- An upright in the steel frame of a ride-on robot. It carries the front of the seat frame and the root of the footrest.
- Heights are from its lower end, which stands on a 30 mm wide cross member.
- At 545 mm a 30 mm wide beam lies across its top, fore and aft.
- At 395 mm a 30 mm square footrest arm butts against its front face.
- At 375 mm a 30 mm square brace butts against its rear face.
- Load to allow for: this side alone carries a 120 kg person on the footrest's front edge. This puts about 5 kN down the upright, and the footrest arm pushes back with 3.3 kN.
- Indoors, in the open between the robot's legs.
- Yearly need: 300.

All the neighbours are 30 mm wide, so a 30 mm square tube lies flush with each of them. Its corners are rounded to 4 mm, which leaves 22 mm of each face flat; where a side wall meets a rounded corner, the weld has to fill the groove. The tube is sawn square to 545 mm and needs no holes.

With a 3 mm wall the section is 311 mm², and 5 kN puts 16 MPa in it. The arm pushes 20 mm above the brace, which adds 3.3 kN x 20 mm = 66 N m, or 27 MPa. Together that is under 50 MPa in S355.

The rest is kept for the bending that the welded arm and top beam bring into their joints, which these two sums leave out. Four members meet this tube, two of them almost opposite each other, and a 3 mm wall also bears those welds better than a thinner one. Powder coating follows once the frame is welded.

The model, in build123d:

```python
"""Front upright. It lies along X with its middle at the origin; its lower end is at X = -272.5."""

from build123d import *

TUBE = 30
TIE_Z = 35
HEAVY = (TUBE, TUBE, 3, 4)
FLOOR_TOP = TIE_Z + TUBE / 2
TRAY_Z = 625
NUT_SINK = 7
WELD_ROOT = 0.5
FRONT_UPRIGHT = HEAVY, TRAY_Z - TUBE - FLOOR_TOP, []


def tube_holes(section, drilled):
    """For each hole: its places on the near wall and, if it goes through, the far one; its diameter, and that of its chamfer."""
    mouth = lambda along, axis, turn, up=0: Pos(along, 0, up) * Rot(90 * (axis == "Y") + turn, 0, 0) * Pos(0, 0, section[axis == "Z"] / 2)
    return [([mouth(along, axis, turn, *up) for turn in (0, 180)[:1 + through]], d, d + 2 * (section[2] - WELD_ROOT) if through else NUT_SINK) for along, axis, d, through, *up in drilled]


def tube(section, length, drilled):
    width, height, wall, corner = section
    with BuildPart() as part:
        with BuildSketch(Plane.YZ):
            RectangleRounded(width, height, corner)
            RectangleRounded(width - 2 * wall, height - 2 * wall, corner - wall, mode=Mode.SUBTRACT)
        extrude(amount=length / 2, both=True)
        for mouths, d, sink in tube_holes(section, drilled):
            with Locations(*mouths):
                CounterSinkHole(d / 2, sink / 2, TUBE / 2, 90)
    return part.part


result = tube(*FRONT_UPRIGHT)
```
